This beam carries the two front casters of a robotic mower and rocks under its nose so that both stay on uneven ground. It also has to bring at least 1.5 kg to the nose, which otherwise grows too light uphill.

From the pivot, a fore-and-aft axis in the beam's middle: two flanged bushes, 14 mm outside, enter from front and rear, and 25.4 mm is left between their flanges. The caster carriers are held by upright M6 bolts 208 mm to each side, and each needs 14 mm of beam beyond its bolt. Stops on the mower's underside, 20.2 mm above the axis and reaching out to 97 mm, must end the rocking at 6°. Each caster pushes up with about 33 N. The place is wet and muddy. 3,000 a year.

The weight decides this part. A tube would be strong enough but would leave the nose light, so I take solid bright bar, 25 × 20 mm, sawn to 444 mm. It weighs 1.7 kg.

The 25 mm fills the space between the bush flanges but for 0.4 mm of play. The 20 mm height puts the top face on the stops at 6° and leaves 3 mm of steel above and below the 14 mm pivot hole. At that hole the bending is 33 × 208 = 6.9 N m on 1,095 mm³, or about 6 MPa.

Bright drawn bar is straight and true enough to use as it comes, so only three holes are drilled: the pivot, and one of 6.6 mm at each end. The pivot hole is then reamed to 14 H7, since the bushes are pressed in and would sit loose in a drilled hole. S235 rusts, so the beam is painted, all but the pivot hole.

The model, in FreeCAD:

```python
"""Front beam. Bright drawn flat bar, whose weight keeps the nose on its casters uphill."""

import FreeCAD as App
import Part
from FreeCAD import Vector

SIDES = (-1, 1)
CLEAR = {3: 3.4, 3.5: 4, 4: 4.5, 4.2: 4.8, 4.8: 5.5, 5: 5.5, 6: 6.6, 8: 8.5}
BEAM = (25, 20)
BUSH = (12, 14, 9, 20)
SWIVEL_Y = 208
CARRIER_W = 28
UP = Vector(0, 0, 1)


def rod(d, long, at=Vector(0, 0, 0), way=UP):
    return Part.makeCylinder(d / 2, long, at, way)


BEAM_HALF = SWIVEL_Y + CARRIER_W / 2

beam = Part.makeBox(BEAM[0], 2 * BEAM_HALF, BEAM[1], Vector(-BEAM[0] / 2, -BEAM_HALF, -BEAM[1] / 2))
beam = beam.cut([
    rod(BUSH[1], BEAM[0], Vector(-BEAM[0] / 2, 0, 0), Vector(1, 0, 0)),
    *[rod(CLEAR[6], BEAM[1], Vector(0, side * SWIVEL_Y, -BEAM[1] / 2)) for side in SIDES],
])

result = beam
Part.show(result)
```
